Background: a level jib beam turns about a round column. This part hangs from the beam and holds two rollers against the column, to steady the jib. Datums are the beam's underside and the column's axis.

Requirements:
- Beam: 80 mm wide, its lower edges rounded to 9 mm, which leaves the underside flat over the middle 62 mm.
- Column: 219 mm in diameter; stay at least 10 mm off it.
- Rollers: axes upright, mid-height 334.5 mm below the beam. Their 10 mm bracket plates join the part's two flanks, 40 mm either side of the mid-plane, from 127 to 179 mm out. The lowest plate ends 370.5 mm down.
- Strut: a 40 × 60 mm tube, rising outward at 10°, meets the outer face 185 mm from the column's axis and 320 mm down.
- Load: up to 4 kN from each roller, 35° either side of the mid-plane.
- Quantity: 300 a year.

Flat faces on three sides, for the brackets and the strut, call for a rectangular tube. An 80 × 60 × 4 tube in S355 gives flanks 80 mm apart, flush with the beam, and stands 15.5 mm off the column. It needs two square saw cuts and no machining. Under the beam's rounded edges the flanks' ends stand open, by 1.5 mm at their inner face and 9 mm at their outer; the weld fills this groove.

Together the rollers push outward with 2 × 4 kN × cos 35° = 6.6 kN. The strut meets the post only 14.5 mm above the rollers' mid-height, so it takes most of this. Without its help the post would see 6.6 kN × 334.5 mm / 19.1 cm³, about 116 MPa, which S355 also bears.

The length is 385 mm. That leaves 14.5 mm below the lowest bracket for its weld, and the open foot lets water out.

The part in CadQuery (millimetres):

```python
"""Post, lying along x: its foot is at x = 0, and its top, at x = 385, meets the beam. z runs toward or away from the column; BEAM_Z and POST_Z are heights above the floor."""

import cadquery as cq

CORNER = 1.5  # outer corner radius of hollow sections, in walls
BEAM_W = 80
BEAM_H = 120
BEAM_Z = 2330
BEAM_UNDER = BEAM_Z - BEAM_H / 2
POST = 60
POST_WALL = 4
POST_Z = 1885


def hollow_section(w, h, wall, length, plane="YZ"):
    outer = cq.Workplane(plane).rect(w, h).extrude(length).edges("|X").fillet(CORNER * wall)
    inner = (
        cq.Workplane(plane)
        .rect(w - 2 * wall, h - 2 * wall)
        .extrude(length)
        .edges("|X")
        .fillet((CORNER - 1) * wall)
    )
    return outer.cut(inner)


post = hollow_section(BEAM_W, POST, POST_WALL, BEAM_UNDER - POST_Z)

result = post
```
